- Covers the setting switch and trimmers of a drone's flight controller, against dust and wet grass.
- Datum: the lid's centre, x toward one edge, which lies at x = 27.5.
- The opening to cover is 11 x 19 mm, centred at x = 19.5.
- Round it the lid has a recess 1.2 mm deep, 25.4 mm wide, from x = 12.3 out through the lid's edge. A channel 7.4 mm wide continues it inward to x = 2.3.
- The user lifts the cover with a fingernail, up to 90°, and it must stay attached and fall shut again.
- Sun and 0 to 35 °C. No tools; 50 a year.

A cover that bends needs no hinge, so this is one flat piece of rubber. EPDM stands sun and weather. At this number it is cut from 1.5 mm sheet, without a mould.

The cover is 14.5 x 24 mm and overlaps the opening by 1 mm at the root and 2.5 mm at the other sides. It ends level with the lid's edge, where the recess is open and a fingernail finds it. Being thicker than the recess is deep, it stands 0.3 mm proud.

A tab 10 mm long and 6 wide lies in the channel. It is glued there from its inner end to x = 9 only; the last 4 mm before the flap stay free of glue. Glued right up to the flap, the tab would be held flat, and the fold would fall in the flap's 24 mm width. This way only a strip 6 mm wide has to bend, so the flap lifts easily and springs back. A gap of 0.7 mm to the recess keeps the edges from catching, and the corners are rounded by 0.6 mm.

CAD program (CadQuery, mm):

```python
"""Switch flap. Rubber, glued by its tab; a fingernail bends it up to reach the frame-layout switch and the gain trimmers."""

import cadquery as cq

CASE = 55
FLAP_X = 13
FLAP_W = 24
FLAP_TAB = (10, 6)
FLAP_T = 1.5

tab = (
    cq.Workplane("XY", origin=(FLAP_X - FLAP_TAB[0], 0, 0))
    .box(FLAP_TAB[0], FLAP_TAB[1], FLAP_T, centered=(False, True, False))
)
flap = (
    cq.Workplane("XY", origin=(FLAP_X, 0, 0))
    .box(CASE / 2 - FLAP_X, FLAP_W, FLAP_T, centered=(False, True, False))
    .union(tab)
    .edges("|Z")
    .fillet(0.6)
)

result = flap
```
